A menu clip's wire jaw is shut by two springs, a mirrored pair; this note covers one of them. Measure from the hinge axis: x towards the paper, z up, and lengths from the free tip of the jaw's stub.

The stub is 2.4 mm wire, straight for 11.5 mm. It then turns into a crank of the same wire, where the spring must pull 14.2 mm from the tip and 3 mm off the axis, at 244° (from x towards z) when shut. The other end can push on a fixed bend of 1.8 mm radius centred at x 5.5, z −3.5. A hood stands 2.7 mm behind the axis.

Seen from the tip, opening turns the crank 61° clockwise. Give at least 29 Nmm shut and at most 120 Nmm open, and allow for 26° lost in play and flex. The spring enters sideways through a 12 mm gap. Life is 30,000 openings, in damp air. We need 20,000 a year.

A torsion spring should wind tighter under load, and a clockwise turn seen from the fixed end makes this one right-handed.

I use 0.9 mm music wire on a 4 mm mean diameter. The coil reaches 2.45 mm from the axis, inside the hood's 2.7 mm. With 11.56 turns as fitted the body is 11.65 mm long and passes the 12 mm gap. The rate is Ed⁴/64DN, or 0.8 Nmm per degree. Wound up 70° and losing 26°, it gives 35 Nmm shut and about 84 Nmm open.

Opening shrinks the bore from 3.10 to 3.04 mm, still clear of the 2.4 mm stub. Without the losses the wire would see about 1,760 MPa against a strength near 2,200, so life needs a test.

A straight 6 mm leg lies on the fixed bend. The other end hooks 180° round the crank, so it can't slip off. The wire is stress relieved after coiling, then phosphated and oiled; plating would risk hydrogen cracks.

The part in FreeCAD (millimetres):

```python
"""Spring right. Coiled up the z axis, from the fixed leg to the hook.

Drawn as fitted with the jaw shut, so already wound up 70°; the free shape is that much less wound.
The origin is on the hinge axis, 1.45 mm along the stub from its tip, and z runs on along the stub.
x leans 16.8° from the brief's x towards the brief's z.
"""

from math import acos, atan2, degrees, hypot, radians, sqrt
import FreeCAD as App
import Part
from FreeCAD import Vector

SHEET = 1
PLATFORM_H = 2
BLEND_R = 0.8
AXIS_X, AXIS_Z = 6.5, 6.3
WALL_AT = 3.7
WIRE = 2.4
CRANK_ANGLE = 244  # from +x toward +z, when shut
SPRING_WIRE, COIL_D, COIL_PITCH, COILS = 0.9, 4, 0.93, 11  # whole turns
FIXED_LEG, HOOK_R, HOOK_TIP = 6, 2, 0.6
HOOK_THROW = 3


def bearing(vector):
    return degrees(atan2(vector.y, vector.x))


ROOT_X, ROOT_Z = AXIS_X + WALL_AT + SHEET + BLEND_R, PLATFORM_H + BLEND_R  # centre of the bend at the wall's foot
TO_ROOT, ROOT_R = Vector(ROOT_X - AXIS_X, ROOT_Z - AXIS_Z, 0), BLEND_R + SHEET
LEG_LEAN = bearing(TO_ROOT) + degrees(acos(((COIL_D + SPRING_WIRE) / 2 + ROOT_R) / TO_ROOT.Length))
HOOK_AT = Vector(HOOK_THROW, (WIRE + SPRING_WIRE) / 2, 0)
HOOK_LEG = sqrt(HOOK_AT.Length**2 - (COIL_D / 2) ** 2) - HOOK_R
COIL_ANGLE = 360 * COILS + CRANK_ANGLE + bearing(HOOK_AT) - degrees(acos(COIL_D / 2 / HOOK_AT.Length)) - LEG_LEAN
COIL_L = COIL_PITCH * COIL_ANGLE / 360
LEG_TIP = Vector(COIL_D / 2, -FIXED_LEG, 0)
COIL_END = App.Placement(Vector(0, 0, COIL_L), App.Rotation(Vector(0, 0, 1), COIL_ANGLE)) * App.Placement(
    Vector(COIL_D / 2, 0, 0), App.Rotation()
)

bend_start, bend_end = Vector(0, HOOK_LEG, 0), Vector(0, HOOK_LEG, 2 * HOOK_R)
hook = Part.Wire([
    Part.LineSegment(Vector(0, 0, 0), bend_start).toShape(),
    Part.Arc(bend_start, Vector(0, HOOK_LEG + HOOK_R, HOOK_R), bend_end).toShape(),
    Part.LineSegment(bend_end, Vector(0, HOOK_LEG - HOOK_TIP, 2 * HOOK_R)).toShape(),
])
hook.Placement = COIL_END

leg = Part.LineSegment(LEG_TIP, Vector(COIL_D / 2, 0, 0)).toShape()
helix = Part.makeHelix(COIL_PITCH, COIL_L, COIL_D / 2).Edges[0].Curve
step = hypot(radians(COIL_ANGLE), COIL_L) / COILS  # in the helix's own parameter
coil = helix.toBSpline(0, step)
for turn in range(1, COILS):
    coil.join(helix.toBSpline(turn * step, (turn + 1) * step))
path = Part.Wire([leg, coil.toShape(), *hook.Edges])

profile = Part.Wire(Part.Circle(LEG_TIP, Vector(0, 1, 0), SPRING_WIRE / 2).toShape())
spring = path.makePipeShell([profile], True, False)

result = spring
Part.show(result)
```
